- Holds an angle sensor in front of a turning shaft's end, on the outside of a classroom robot where hands knock it.
- Datum: shaft axis at the supporting post's outer face; distances run outward.
- Sensor: board 23 mm square, 1.2 thick, chip 1.6 high in its middle, facing the shaft. The magnet's face is at 26.2 mm, floating 0.3 each way; gap about 1 mm.
- Post: blind square seat, 6.6 mm, 17 deep, its lower flat 18.2 mm below the axis. An M2 screw comes up through that flat, 12 mm inside the post.
- Between post and sensor, a pendulum's shoulder swings 120° either way from upright. It fills 13.2 to 26.8 mm, to 21.5 mm radius, 16 mm wide; its hub is 14 mm across, and the corners at its foot sweep to 10.6 mm radius.
- Lead: 1.6 mm, with its plug already on, back toward the post below the axis.
- Nothing beyond 42 mm. 100 a year.

The only way past the swinging shoulder is straight below the axis. So a 26 mm square plate hangs on one 6.4 mm square peg, 15 mm below the shaft, in the sector the pendulum never reaches.

Plate and peg are one piece, because a joint there would add its own error to the gap. The peg bottoms in its seat, which sets the gap at 1.1 mm, and the screw pulls it down on its flat by an M2 insert, which sets height and angle.

A knock can push the plate against the shoulder, about 1 mm away. The peg then bends at under 15 MPa and springs back. I choose PETG, which is tougher than PLA, and print the piece on the plate's edge so that the strands run along the peg and up the plate.

The board lies in a pocket 23.2 mm square on a 1.3 mm floor. The lead leaves by a notch and lies in an open vee along the peg, so it goes in with its plug on. The vee alone wouldn't hold it there: it stands 0.6 mm proud, and the fallen shoulder comes within 2.7 mm of it, so a slack lead could be caught. I therefore have it bedded in neutral-cure silicone along the vee, past the shoulder's whole width, and wiped no higher than the lead's top and no wider than the vee, which leaves 1.9 mm to the shoulder. This is done on the bench, and the silicone cures before the mount goes into the post.

The part in CadQuery (millimetres):

```python
"""Encoder mount. The origin is on the shaft's axis at the plate's outer face, 31.4 mm out from the post's outer face; z runs in toward the post, y is up and x rearward.
POST_Y, MOUNT_Y and PEG_SCREW_Y count from the robot's middle, 58 mm inside the post's outer face."""

import cadquery as cq

LEAD_IN = 0.4
M2_INSERT_D = 3
BOND = 0.1  # gap a side for epoxy
POST_Y = 58
MOUNT_SIZE, MOUNT_T, MOUNT_R, MOUNT_Y = 26, 3.6, 1.5, 89.4
PEG_W, PEG_R, PEG_DROP, PEG_BLEND = 6.4, 1.6, 15, 1.8
PEG_SEAT_DEPTH = 17
PEG_L = MOUNT_Y - POST_Y + PEG_SEAT_DEPTH
PEG_SCREW_Y = 46
LEAD_GROOVE, LEAD_GROOVE_L, LEAD_NOTCH = 1.3, 23, 2.2  # along the peg's rear side, open, so that the lead is laid in with its plug on
ENCODER_SIZE = 23
ENCODER_T = 1.2
MOUNT_FLOOR = 1.3
POCKET_SIZE, POCKET_R = ENCODER_SIZE + 2 * BOND, 2


def rounded_block(width, height, depth, radius, at=(0, 0, 0)):
    """A block with rounded upright edges, its underside centred on a point."""
    return (
        cq.Workplane("XY", origin=at)
        .rect(width, height)
        .extrude(depth)
        .edges("|Z")
        .fillet(radius)
    )


plate = (
    rounded_block(MOUNT_SIZE, MOUNT_SIZE, MOUNT_T, MOUNT_R)
    .union(rounded_block(PEG_W, PEG_DROP + PEG_W, MOUNT_T, PEG_R, (0, -PEG_DROP / 2, 0)))
    .edges("|Z")
    .filter(lambda e: abs(e.Center().y + MOUNT_SIZE / 2) < 0.01 and abs(e.Center().x) < PEG_W)
    .fillet(PEG_BLEND)
)

mount = (
    plate.union(rounded_block(PEG_W, PEG_W, PEG_L, PEG_R, (0, -PEG_DROP, 0)))
    .faces(">Z")
    .edges()
    .chamfer(LEAD_IN)
    .cut(rounded_block(POCKET_SIZE, POCKET_SIZE, MOUNT_T, POCKET_R, (0, 0, MOUNT_FLOOR)))
)

# The lead's way: a notch in the pocket's rim and a vee along the peg, where it is bedded in silicone
notch = cq.Workplane("XY", origin=(PEG_W / 2, -MOUNT_SIZE / 2, MOUNT_FLOOR + ENCODER_T)).box(
    LEAD_NOTCH, 2 * LEAD_NOTCH, MOUNT_T, centered=(False, True, False)
)
groove = (
    cq.Workplane("XY", origin=(PEG_W / 2, -PEG_DROP, MOUNT_T))
    .polygon(4, 2 * LEAD_GROOVE)
    .extrude(LEAD_GROOVE_L)
)
screw_hole = (
    cq.Workplane("XZ", origin=(0, -PEG_DROP - PEG_W / 2, MOUNT_Y - PEG_SCREW_Y))
    .circle(M2_INSERT_D / 2)
    .extrude(-PEG_W)
)

result = mount.cut(notch).cut(groove).cut(screw_hole)
```
